A hand-cranked press forces damp feed dough through a fine die at about 10 bar. We need the screw that moves and compacts it, 20,000 a year. Measure from the screw's nose, toward the crank.

- The barrel's bore is 44.7 mm at 1 mm and 41.5 mm at 105 mm. Dough drops in between about 45 and 94 mm.
- A steel stud with a knurled shank, 8.56 mm across and 23 mm long, is pressed into the nose. Its 8.85 mm journal turns in the die's 9 mm bore and carries the screw's front end.
- An acetal bush takes the thrust on a 34 mm flange, whose face is at 105.7 mm. The screw floats 0.6 mm. The bush's bore is 16.1 mm and ends at 118.7 mm.
- The crank's hub starts at 120.2 mm and is 20 mm long. Its hexagon socket is 14 mm across flats at the mouth and narrows 2 degrees a side.
- An M6 screw, 16 mm long, holds the hub on from behind.

The crank turns clockwise, seen from its own end, with up to 18.3 N m. The screw is taken out at the front and washed.

The screw must squeeze the dough, take 18.3 N m through its tail and stay light. I use aluminium A356-T6, gravity cast because the thick root would trap pores in a pressure die. Crest, collar and journal are then turned, and the hexagon is milled.

The flight is left-handed, to push forward under a clockwise crank. It tapers from 43.8 to 40.4 mm, about 0.5 mm clear of the bore. Toward the nose the lead falls from 28 to 16 mm and the root grows from 18 to 24 mm, so the channel shrinks by about half. Flanks lean 23 degrees to leave the die.

The root flares into a 34 mm collar that matches the bush's flange. The 15.9 mm journal has 0.2 mm of play. The hexagon is 13.9 mm at its shoulder and tapers with the socket; its shear stress is about 40 MPa. It stops 2 mm short of the hub's rear, so the M6 screw clamps the hub and not the tail.

The part in CadQuery (millimetres):

```python
"""Feed screw, built from its nose at z = 0 toward the crank.

Stations (_X) start 11.8 mm ahead of the nose; take NOSE_X off to measure from the nose.
"""

from math import cos, radians, sin, tan
import cadquery as cq

DRAFT = 1.5
BORE_R = 22.4
BORE_END_R = 20.7
THRUST_X = 120
RING_FLANGE = 4
DIE_T = 4.8
DIE_BACK_X = RING_FLANGE + DIE_T
STUD_COLLAR_T = 3
ANCHOR_BORE = 8.5
ANCHOR_L = 23
ANCHOR_DRILL = 26
END_FLOAT = 0.6  # the paste pushes screw and stud this far back, onto the bush
BUSH_FLANGE_D = 34
BUSH_FLANGE_T = 2.5
NOSE_X, SHOULDER_X = DIE_BACK_X + STUD_COLLAR_T, THRUST_X - BUSH_FLANGE_T - END_FLOAT
HUB_X, TAIL_X = 132, 150
ROOT_R, ROOT_END_R, CREST_W, FLIGHT_GAP = 12, 9, 3, 0.5
FLIGHT_R, FLIGHT_END_R, FLIGHT_L = BORE_R - FLIGHT_GAP, BORE_END_R - FLIGHT_GAP, SHOULDER_X - NOSE_X
LEAD, LEAD_END, TURNS, FLANK, FOOT_R = 16, 28, 4.75, 23, 2.5
THRUST_RIM, THRUST_CONE = 2, 3  # the root flares into a collar as wide as the bush's flange
JOURNAL_D, TAIL_AF, TAIL_CHAMFER = 15.9, 13.9, 1.5  # the tail's hexagon, across flats at the shoulder
DRIVE_TAPER = 2  # degrees a side, on the tail and in the crank's socket, which is cast to size
TAIL_THREAD, TAIL_TAP, TAIL_DRILL = 6, 16, 20


def taper(length, degrees=DRAFT):
    return length * tan(radians(degrees))


def turned(points):
    """The solid of a half section, (r, z) about Z."""
    return cq.Workplane("XZ").polyline(points).close().revolve(360, (0, 0, 0), (0, 1, 0))


def near(shapes, *point):
    return min(shapes, key=lambda s: (s.Center() - cq.Vector(*point)).Length)


def flight_z(turns):
    return 2 + turns * (LEAD + (LEAD_END - LEAD) * turns / TURNS / 2)


def root_r(z):
    return ROOT_R + (ROOT_END_R - ROOT_R) * z / FLIGHT_L


def flight_section(turns):
    """Through the axis; the rounded feet run out just under the root."""
    z, crest = flight_z(turns), FLIGHT_R + (FLIGHT_END_R - FLIGHT_R) * turns / TURNS
    foot = CREST_W / 2 + taper(crest - root_r(z), FLANK)
    tip, toe = CREST_W / 2 - taper(1.4, FLANK), foot + FOOT_R
    front, back = ([(crest + 1.4, z + way * tip), (root_r(z + way * foot) - 0.15, z + way * foot),
                    (root_r(z + way * toe) - 0.15, z + way * toe), (root_r(z) - 2, z + way * toe)] for way in (-1, 1))
    face = cq.Face.makeFromWires(cq.Wire.makePolygon([cq.Vector(*p) for p in back + front[::-1]], close=True))
    face = face.fillet2D(FOOT_R, [near(face.Vertices(), *side[1]) for side in (front, back)])
    angle = radians(45 - 360 * turns)
    plane = cq.Plane(origin=(0, 0, 0), xDir=(cos(angle), sin(angle), 0), normal=(sin(angle), -cos(angle), 0))
    return face.outerWire().moved(cq.Location(plane))


def screw_flight(outline):
    """Root, thrust collar and left-hand flight within a turned outline; z = 0 is the nose, and the lead shortens toward it."""
    rim, r = FLIGHT_L - THRUST_RIM, BUSH_FLANGE_D / 2
    neck, sections = rim - THRUST_CONE, [flight_section(k / 12) for k in range(round(TURNS * 12) + 1)]
    root = turned([(0, -LEAD), (root_r(-LEAD), -LEAD), (root_r(neck), neck), (r, rim), (r, rim + LEAD), (0, rim + LEAD)])
    flight = [cq.Solid.makeLoft(sections[k:k + 13]) for k in range(0, len(sections), 12)]  # turn by turn
    return root.union(cq.Workplane().newObject(flight)).intersect(turned(outline))


def blind_hole(d, depth, drill_d, drill_depth):
    """The room of a tapped or reamed hole with a 60 degree centre, from z = 0 to +z."""
    r = drill_d / 2
    return turned([(0, 0), (d / 2 + 0.5, 0), (d / 2, taper(0.5, 60)), (d / 2, depth), (r, depth), (r, drill_depth), (0, drill_depth + taper(r, 20))])


def tail_r(z):
    """The turned corners of the hexagon, z behind its shoulder; they taper with the flats."""
    return JOURNAL_D / 2 - taper(z, DRIVE_TAPER) / cos(radians(30))


def tail_hexagon(z):
    """The tail's outline z behind its shoulder, with a corner on +x."""
    r = (TAIL_AF / 2 - taper(z, DRIVE_TAPER)) / cos(radians(30))
    corners = [cq.Vector(r * cos(radians(a)), r * sin(radians(a)), hub + z) for a in range(0, 360, 60)]
    return cq.Wire.makePolygon(corners, close=True)


hub, end, land = HUB_X - NOSE_X, TAIL_X - NOSE_X, TAIL_X - HUB_X - TAIL_CHAMFER
tail = cq.Workplane(obj=cq.Solid.makeLoft([tail_hexagon(0), tail_hexagon(end - hub)])).intersect(
    turned([(0, hub), (tail_r(0), hub), (tail_r(land), hub + land), (tail_r(land) - TAIL_CHAMFER, end), (0, end)])
)
journal = cq.Workplane("XY", origin=(0, 0, FLIGHT_L)).circle(JOURNAL_D / 2).extrude(HUB_X - SHOULDER_X)
screw = (
    screw_flight([(0, 0), (FLIGHT_R, 0), (FLIGHT_END_R, FLIGHT_L), (0, FLIGHT_L)])
    .union(journal)
    .union(tail)
    .cut(blind_hole(ANCHOR_BORE, ANCHOR_L + 1, ANCHOR_BORE - 0.2, ANCHOR_DRILL))
    .cut(
        blind_hole(TAIL_THREAD, TAIL_TAP, TAIL_THREAD - 1, TAIL_DRILL)
        .rotate((0, 0, 0), (1, 0, 0), 180)
        .translate((0, 0, end))
    )
)

result = screw
```
